A folding quadcopter needs 200,000 of these arms a year. Each carries a motor and turns by 120° on a fixed 5.1 mm post. The body stops it at both ends: open, it slants 30° from square to the body, toward its leading side; folded, it lies along the body. From the post's axis and the arm's underside, the motor stands 81 mm out, 5.8 mm toward the leading side and 9.1 mm up; it has an 18.5 mm bell, three M1.6 threads on a 9 mm circle, and a shaft clip that hangs below its base. A spring washer pushes the arm up at height 3.7 mm, against fixed ribs at 10.8 mm. Inboard of the post, a sprung nose 1.5 mm wide, its tip 4.6 mm from the axis, must hold the arm at both ends of its travel. Three 0.8 mm leads run from the motor past the post into the body, and end in one plug, 7.6 x 5.4 x 2.8 mm. A separate cover with a leg under the motor closes the arm from below, held by five 1.4 x 4 mm self-tapping screws. Thrust is 0.66 N; in a 1 m fall the leg may push up with 290 N.

The arm is a channel, open below, in injection moulded ABS. The leads are laid in before the cover goes on.

The eye is 5.3 mm in bore and 7.1 mm high. Round it lies a gap of about 1 mm for the leads, stacked one above the other; they leave inboard, under a band that carries two notches 120° apart. Each notch touches the nose on one flank, lifts it 0.35 mm, and so turns the arm onto its stop.

The motor sits on a 1.2 mm plate with three screw holes and a 5 mm hole for the shaft clip.

The neck gets walls and a rib of about 1.7 mm, against 1.0 mm walls further out. That is ample for thrust, but not for the fall. Even a solid neck, 10 x 7.1 mm, would see 290 x 71 / 84 = 245 MPa, and ABS bears about 40. The arm will break there, and thicker walls can't save it: even solid, the neck would bear only 40 x 84 / 71 = 47 N. Nor can a stronger material: the knuckle is only 11.3 mm across, so the arm would pry at the body's ribs with about 290 x 81 / 11.3 = 2,080 N, and break them instead.

So no arm survives this fall while the leg stands under the motor, as the brief has it. Before the arm is made, the legs must move from the arm covers to the body, and the lead engineer must change the brief, the covers and the body for that. On the body, the legs would stand under the belly, clear of the folding arms, and reach as low as they do now: 35 mm below the undersides of the front arms and 10.5 mm below those of the rear arms. The stance would be narrower. The floor would no longer push the arm up in a level fall, but the motor's own momentum would still bend the neck down, which a drop test must check; a fall onto the motor could still break it. The model below draws only the arm's shell, which stays the same when the legs move.

The model, in FreeCAD:

```python
"""Arm A."""

import math

import FreeCAD as App
import Part
from FreeCAD import Vector

DRAFT, SHUT_OFF = 1.0, 3  # on walls, and where steel shuts on steel
PLAY = 0.1  # between mouldings that meet
PILOT_D = 1.15
PILOT_DEPTH = 3.6
SINK_DEPTH = 1.3
BOSS_D, CUP_D, WEB = 3.2, 5.1, 1.1
SWEEP, FOLD = 30, 120
KNUCKLE_R, KNUCKLE_Z0, KNUCKLE_Z1 = 5.65, 3.7, 10.8
EYE_BORE = 5.3
EYE_D = 7.1
BAND_Z, BAND_FROM, BAND_TO = 7.1, 75, 225  # the leads leave under the detent band
NOSE_W, NOSE_R, NOSE_TIP = 1.5, 0.4, -4.6  # as moulded
NOSE_PRELOAD, FLANK, FLANK_L = 0.35, 50, 1.15  # one flank of each notch lifts the nose so far, and is pressed toward the stop
ARM_L, ARM_OFFSET, ARM_W, ARM_H, ARM_WALL, NECK_L = 81, 5.8, 10, 12.6, 1.0, 11
LEADING, TRAILING = -ARM_OFFSET - ARM_W / 2, -ARM_OFFSET + ARM_W / 2
MOTOR_AT = (ARM_L, -ARM_OFFSET)
NECK_ANGLE = math.degrees(math.atan2(LEADING, NECK_L) - math.acos(KNUCKLE_R / math.hypot(NECK_L, LEADING)))
RAMP_X, RAMP_RUN, RAMP_SKEW = 21, 2.9, 31
CREST_X, CREST_W = 19, 5.4
POD_R, POD_H, POD_DRAFT, POD_PLATE = 10.5, 9.1, 2.5, 1.2
POD_SCREW_R, COVER_X, COVER_SCREWS = 6.7, 11.2, (20.4, 32, 71.5)  # the first screw's pocket shows in the cover's ramp
ROOT_X = COVER_X - 0.6  # leaves room for the cover's gate
NECK_WALL = 1.9
NECK_END = (22, 30)
ROOT = [(-1.2, -3.4), (ROOT_X, -6.8), (ROOT_X, 0), (5, 4.5), (1.8, 6.5), (0.8, 3)]  # joins neck and eye; the leads lie in a groove along its leading side
GROOVE_ROOF = (7.5, 14)  # where the groove's roof starts to rise, and where it ends
ROOT_CORE = [(5, -2.8), (5, -3.9), (9.3, -5.1), (9.3, -3.8)]
SPINE_T, LEAD_HOLE = 1.8, (3.2, 6.8, 5.8)  # a rib from the root to the first boss; the hole that passes the motor's plug, and its distance from the shaft
MOUNT_R = 4.5
MOUNT_M = 1.6


def tan(degrees):
    return math.tan(math.radians(degrees))


def polar(r, degrees, about=(0, 0)):
    return about[0] + r * math.cos(math.radians(degrees)), about[1] + r * math.sin(math.radians(degrees))


def span(x0, x1, y0, y1):
    return [(x0, y0), (x1, y0), (x1, y1), (x0, y1)]


def centred(w, h, x=0, y=0):
    return span(x - w / 2, x + w / 2, y - h / 2, y + h / 2)


def outline(corners, z, r=0, grow=0):
    """A wire at height z through corners (x, y), rounded by r, grown all round."""
    points = [Vector(x, y, z) for x, y in corners]
    sense = math.copysign(1, sum(a.x * b.y - a.y * b.x for a, b in zip(points, points[1:] + points[:1])))
    arcs, ends = [], []
    for k, point in enumerate(points):
        a = (point - points[k - 1]).normalize()
        b = (points[(k + 1) % len(points)] - point).normalize()
        turn = math.atan2(a.x * b.y - a.y * b.x, a.dot(b))
        p = point + Vector(a.y + b.y, -a.x - b.x, 0) * (sense * grow / (1 + a.dot(b)))
        if r:
            radius = max(r + grow * math.copysign(1, turn * sense), 0.2)
            run = radius * math.tan(abs(turn) / 2)
            middle = p + (b - a).normalize() * (radius / math.cos(turn / 2) - radius)
            ends.append((p - a * run, p + b * run))
            arcs.append(Part.Arc(ends[-1][0], middle, ends[-1][1]).toShape())
        else:
            ends.append((p, p))
    edges = []
    for k, (a, b) in enumerate(zip(ends, ends[1:] + ends[:1])):
        if r:
            edges.append(arcs[k])
        edges.append(Part.makeLine(a[1], b[0]))
    return Part.Wire(edges)


def block(corners, start, end, r=0, draft=DRAFT, to=None):
    """An outline drawn out from start to end, narrowing by the draft, or running into the outline `to`."""
    near = outline(corners, start, r)
    if not draft and not to:
        return Part.Face(near).extrude(Vector(0, 0, end - start))
    far = outline(to, end, r) if to else outline(corners, end, r, -abs(end - start) * tan(draft))
    return Part.makeLoft([near, far], True, True)


def pins(places, d, start, end, draft=0.6):
    """Round bosses or holes, of diameter d at the start and narrower at the end."""
    length = abs(end - start)
    radii = [d / 2, d / 2 - length * tan(draft)]
    if end < start:
        radii.reverse()
    return [Part.makeCone(*radii, length, Vector(x, y, min(start, end))) for x, y in places]


def pilots(places, z, way, depth=PILOT_DEPTH):
    """Holes for self-tapping screws that enter at z."""
    return pins(places, PILOT_D, z, z + way * depth)


def mouth(places, d, z, way, lead=0.3):
    """A lead-in where a hole of diameter d opens at z."""
    return pins(places, d + 2 * lead, z, z + way * (lead + 0.1), 45)


def turned(points, degrees):
    return [polar(y, degrees + 90, polar(x, degrees)) for x, y in points]


POD_SCREWS = [polar(POD_SCREW_R, a, MOTOR_AT) for a in (60, -60)]
ARM_SCREWS = [*[((x, -ARM_OFFSET), KNUCKLE_Z0 if x < RAMP_X else 0) for x in COVER_SCREWS], *[(at, 0) for at in POD_SCREWS]]  # place, height of the cover there
MOUNTS = [polar(MOUNT_R, a) for a in (0, 120, 240)]


def arm_plan(inset, z):
    """The outline of neck and arm at height z."""
    def arc(about, r, start, end):
        return Part.Arc(*[Vector(*polar(r, a, about), z) for a in (start, (start + end) / 2, end)]).toShape()

    def line(a, b):
        return Part.makeLine(Vector(*a, z), Vector(*b, z))

    def centre(y, distance, angle):
        """The point at y that lies so far from the eye's axis, measured along the angle."""
        return (distance - y * math.sin(math.radians(angle))) / math.cos(math.radians(angle)), y

    knee_r, elbow_r = 8, 1.2
    knee = centre(LEADING + knee_r, KNUCKLE_R - knee_r, NECK_ANGLE)
    elbow = centre(TRAILING + elbow_r, KNUCKLE_R + elbow_r, SWEEP)
    eye_r, knee_r, elbow_r = KNUCKLE_R - inset, knee_r - inset, elbow_r + inset
    start, end = polar(eye_r, NECK_ANGLE), polar(eye_r, SWEEP)
    tip = ARM_L - 4 - inset
    return Part.Wire([
        arc((0, 0), eye_r, SWEEP, NECK_ANGLE + 360),
        line(start, polar(knee_r, NECK_ANGLE, knee)),
        arc(knee, knee_r, NECK_ANGLE, -90),
        line(polar(knee_r, -90, knee), (tip, LEADING + inset)),
        line((tip, LEADING + inset), (tip, TRAILING - inset)),
        line((tip, TRAILING - inset), polar(elbow_r, 270, elbow)),
        arc(elbow, elbow_r, 270, SWEEP + 180),
        line(polar(elbow_r, SWEEP + 180, elbow), end),
    ])


def under_neck():
    """What lies under the neck and its skew ramp."""
    along, across = Vector(*polar(1, -RAMP_SKEW), 0), Vector(*polar(1, -RAMP_SKEW - 90), 0)
    origin = Vector(RAMP_X, -ARM_OFFSET, 0) - across * 75
    profile = [(-60, -50), (90, -50), (90, 0), (RAMP_RUN, 0), (0, KNUCKLE_Z0), (-60, KNUCKLE_Z0)]
    points = [origin + along * x + Vector(0, 0, z) for x, z in profile]
    return Part.Face(Part.makePolygon(points + points[:1])).extrude(across * 120)


def arm_hull(inset=0):
    """An arm with its motor pod; with an inset, the room in it."""
    def crest(x, w):
        return [(x - w / 2 * tan(RAMP_SKEW), -ARM_OFFSET - w / 2), (ARM_L - 6, -ARM_OFFSET - w / 2), (ARM_L - 6, -ARM_OFFSET + w / 2), (x + w / 2 * tan(RAMP_SKEW), -ARM_OFFSET + w / 2)]

    top = KNUCKLE_Z1 - inset
    hull = Part.makeLoft([arm_plan(inset, 0), arm_plan(inset + top * tan(DRAFT), top)], True, True)
    ridge = block(crest(CREST_X + inset, ARM_W - 0.7 - 2 * inset), top, ARM_H - inset, to=crest(CREST_X + 4.5 + inset, CREST_W - inset))
    if not inset:
        ridge = ridge.makeFillet(3, [e for e in ridge.Edges if e.BoundBox.ZMin > ARM_H - 0.1 and e.BoundBox.YLength < 0.1])
    hull = hull.fuse(ridge).removeSplitter()
    pod_top = POD_H - POD_PLATE * inset
    hull = hull.cut(Part.makeCone(POD_R - 0.6 + 0.3 * inset, POD_R + 4.4 + 0.3 * inset, 5, Vector(*MOTOR_AT, pod_top)))  # room for the bell
    return hull.fuse(pins([MOTOR_AT], 2 * (POD_R - inset), 0, pod_top, POD_DRAFT)).removeSplitter()


def band_sector(r, start=BAND_FROM):
    return [(0, 0), *[polar(r, start + k * (BAND_TO - start) / 3) for k in range(4)]]


def neck_walls():
    """Both walls of the neck thicken inward; the trailing one runs straight on into the eye."""
    (full, thin), near, far = NECK_END, TRAILING - NECK_WALL, LEADING + NECK_WALL
    return [
        block([(1.5, near), (full, near), (thin, TRAILING - 0.8), (thin, TRAILING), (1.5, TRAILING)], ARM_H, 0, draft=0.5),
        block([(0.5, -5.4), (NECK_L + 2, far), (full, far), (thin, LEADING + 0.8), (thin, LEADING), (0.5, LEADING)], ARM_H, 0, draft=0.5),
    ]


def notch(way):
    """A square notch about the +x axis. One flank bears on a corner of the nose; the bottom lies beyond it, on the side `way`."""
    corner = (NOSE_PRELOAD - NOSE_TIP + NOSE_R, NOSE_R - NOSE_W / 2)
    apex = polar(FLANK_L, FLANK + 90, polar(-NOSE_R, FLANK, corner))
    return [(apex[0] + x, way * (apex[1] + y)) for x, y in turned(span(0, 3, 0, 3), FLANK - 90)]


def make_arm_a():
    """The shell of the front left and the rear right arm."""
    inside = pins([(0, 0)], EYE_D + 0.1, KNUCKLE_Z1, KNUCKLE_Z0)[0]
    parts = [block(band_sector(8, BAND_FROM - 5), BAND_Z, KNUCKLE_Z1, draft=0)]  # the band runs on into the root
    parts += neck_walls()
    parts.append(block(ROOT, ARM_H, 0, draft=0.5))
    low, high = ([(-3, -2), (-5.5, -4), (x, -12), (x, -5.5)] for x in GROOVE_ROOF)
    parts.append(block(low, BAND_Z, KNUCKLE_Z1, to=high))
    parts.append(block(span(ROOT_X - 1, COVER_SCREWS[0], -ARM_OFFSET - SPINE_T / 2, SPINE_T / 2 - ARM_OFFSET), ARM_H, KNUCKLE_Z0 + ARM_WALL + PLAY, draft=0.5))
    for place, z in ARM_SCREWS:
        parts += pins([place], BOSS_D + 0.2, ARM_H, z + SINK_DEPTH + WEB)
    for part in parts:
        inside = inside.fuse(part).removeSplitter()
    inside = inside.cut(block(centred(CUP_D + 0.4, SPINE_T + 0.4, COVER_SCREWS[0], -ARM_OFFSET), 0, KNUCKLE_Z0 + SINK_DEPTH + WEB, draft=0))
    inside = inside.common(arm_hull(ARM_WALL / 2))

    arm = arm_hull().cut(arm_hull(ARM_WALL))
    arm = arm.cut(block(band_sector(8), BAND_Z, 0, draft=-SHUT_OFF))  # the leads come out here
    arm = arm.fuse(inside).removeSplitter()
    arm = arm.cut(under_neck())
    arm = arm.cut(block(ROOT_CORE, KNUCKLE_Z0, KNUCKLE_Z1 - 1.8, r=0.4, draft=0.6))
    arm = arm.cut(pins([(0, 0)], EYE_BORE, KNUCKLE_Z0, KNUCKLE_Z1, 0.5))
    arm = arm.cut(mouth([(0, 0)], EYE_BORE, KNUCKLE_Z0, 1, 0.25))
    for turn, way in ((0, 1), (FOLD, -1)):  # detent notches
        arm = arm.cut(block(turned(notch(way), 180 + SWEEP - turn), KNUCKLE_Z1, BAND_Z, r=0.8, draft=0.6))
    holes = []
    for place, z in ARM_SCREWS:
        holes += pilots([place], z + SINK_DEPTH + WEB, 1, PILOT_DEPTH if z else 5)
    seat = Vector(*MOTOR_AT, POD_H - 2)  # motor seat
    holes.append(Part.makeCylinder(2.5, 4, seat))
    for x, y in MOUNTS:
        holes.append(Part.makeCylinder(MOUNT_M / 2 + 0.15, 4, seat + Vector(x, y, 0)))
    holes.append(block(centred(*LEAD_HOLE[:2], ARM_L - LEAD_HOLE[2], -ARM_OFFSET), POD_H - 2, POD_H, r=0.8, draft=0))
    return arm.cut(holes).removeSplitter()


result = make_arm_a()
Part.show(result)
```
